- Underside and chassis of a small crawler that slides forward on dry poppy seeds. It carries every other part.
- Datum: midline, underside at z = 0, x forward from under the axes on which the legs sweep.
- Eight M2.5 posts for the legs: x = -8 and 4, y = ±14.5 and ±30.5.
- Two 5 mm masts with M2.5 threads in their feet: (29, 0) and (-136, 24).
- Tether anchor, two M2.5 threads: (-126, ±19).
- Circuit board on four self-clinching M3 standoffs (4.2 mm holes): x = -129.5 and -60.5, y = ±25.5.
- Cover with inner faces 88 mm apart, held by M2 screws at x = -118 and -46, z = 8.5 on both sides.
- Nothing may stand out below z = 0, and the front must ride over the seeds.
- The robot weighs 8 N and may press with 0.7 kPa at most.
- Two a year.

The pressure limit sets the flat: 172 x 80 mm gives 8 N / 13,760 mm² = 0.58 kPa. One laser-cut blank of 2 mm 5052-H32 folds and rolls without tooling.

The thickness comes from the screws. A 90 degree countersink for a 5.6 mm head over a 2.7 mm hole is 1.45 mm deep, so the heads lie flush and some sheet is left under them.

The sides fold up to 12.5 mm, 88 mm apart outside. They stiffen the floor and give the cover's M2 screws five turns of thread. The nose is rolled to an 18 mm radius through 65 degrees, with a 4 mm straight end, which lifts its underside 14 mm so that it rides up instead of digging in.

The floor ends at x = -137, only 1 mm behind the rear mast's centre, so a rounded lug runs back to x = -141.5 under its foot.

The model, in CadQuery:

```python
"""Belly plate."""

import cadquery as cq

RIGHT, LEFT = -1, 1
SIDES = (RIGHT, LEFT)
BELLY_T, BELLY_FLAT, BELLY_W, TAIL_X = 2, 80, 88, -137
LIP_H, LIP_X, EDGE_R = 12.5, (-128, 8), 2
NOSE_X, NOSE_R, NOSE_ANGLE, NOSE_TIP = 35, 18, 65, 4
TAIL_LUG_W, TAIL_LUG_R = 11, 4  # under the rear mast
SINK_D = 5.6  # ISO 10642 M2.5
M25_CLEAR = 2.7
CLINCH_HOLE = 4.2
SERVO_MID = -10
STUD_X, STUD_Z = (3, 13), 6
LIFT_Y = 37.5
LIFT_X = SERVO_MID + sum(STUD_X) / 2
COVER_SCREW_X, COVER_SCREW_Z = (-118, -46), 8.5
MAST_X = 29
REAR_FOOT = (-136, 24)
BOARD_PITCH = (69, 51)
BOARD_X = -95
ANCHOR_SCREW_X = -126
ANCHOR_SCREW_Y = 19
ANCHOR_HOLES = [(ANCHOR_SCREW_X, s * ANCHOR_SCREW_Y) for s in SIDES]


def make_belly_plate():
    lip_length = LIP_X[1] - LIP_X[0]
    inside = (
        cq.Workplane("XY", origin=(LIP_X[0], 0, BELLY_T))
        .box(lip_length, BELLY_W - 2 * BELLY_T, LIP_H, centered=(False, True, False))
        .edges("|X and <Z")
        .fillet(BELLY_T)
    )
    channel = (
        cq.Workplane("XY", origin=(LIP_X[0], 0, 0))
        .box(lip_length, BELLY_W, LIP_H, centered=(False, True, False))
        .edges("|X and <Z")
        .fillet(2 * BELLY_T)
        .cut(inside)
        .edges("|Y and >Z")
        .fillet(EDGE_R)
    )
    floor = (
        cq.Workplane("XY", origin=(TAIL_X, 0, 0))
        .box(NOSE_X - TAIL_X, BELLY_FLAT, BELLY_T, centered=(False, True, False))
        .edges("|Z and <X")
        .fillet(EDGE_R)
    )
    tail_lug = (
        cq.Workplane("XY", origin=(*REAR_FOOT, 0))
        .box(TAIL_LUG_W, TAIL_LUG_W + 2 * TAIL_LUG_R, BELLY_T, centered=(True, True, False))
        .edges("|Z")
        .fillet(TAIL_LUG_R)
    )
    nose = (
        cq.Workplane("YZ", origin=(NOSE_X, 0, 0))
        .center(0, 0)
        .moveTo(0, BELLY_T / 2)
        .rect(BELLY_FLAT, BELLY_T)
        .revolve(NOSE_ANGLE, (0, NOSE_R, 0), (-1, NOSE_R, 0))
    )
    tip = (
        cq.Workplane("XY", origin=(NOSE_X, 0, 0))
        .box(NOSE_TIP, BELLY_FLAT, BELLY_T, centered=(False, True, False))
        .edges("|Z and >X")
        .fillet(EDGE_R)
        .rotate((NOSE_X, 0, NOSE_R), (NOSE_X, -1, NOSE_R), NOSE_ANGLE)
    )
    plate = channel.union(floor).union(tail_lug).union(nose).union(tip)

    # drilled from below, where the local y runs along -y
    underside = cq.Workplane(cq.Plane((0, 0, 0), (1, 0, 0), (0, 0, -1)))
    plate = (
        plate.copyWorkplane(underside)
        .pushPoints([(x, -y) for x, y in SUNK_HOLES + ANCHOR_HOLES])
        .cskHole(M25_CLEAR, SINK_D, 90, depth=BELLY_T + 1)
        .copyWorkplane(underside)
        .pushPoints([(x, -y) for x, y in BOARD_POSTS])
        .hole(CLINCH_HOLE, depth=BELLY_T + 1)
    )
    cover_screws = (
        cq.Workplane("XZ")
        .pushPoints([(x, COVER_SCREW_Z) for x in COVER_SCREW_X])
        .circle(2 / 2)  # M2
        .extrude(BELLY_W, both=True)
    )
    return plate.cut(cover_screws)


def studs(s):
    """The four studs that hold one lift servo's mount. They stand over the legs' posts."""
    columns = (-STUD_X[1], STUD_X[0])
    return [(LIFT_X + b * STUD_Z, s * (LIFT_Y + SERVO_MID + x)) for x in columns for b in SIDES]


SPACER_AT = [stud for s in SIDES for stud in studs(s)]
SUNK_HOLES = [*SPACER_AT, (MAST_X, 0), REAR_FOOT]
BOARD_POSTS = [(BOARD_X + a * BOARD_PITCH[0] / 2, b * BOARD_PITCH[1] / 2) for a in SIDES for b in SIDES]

result = make_belly_plate()
```
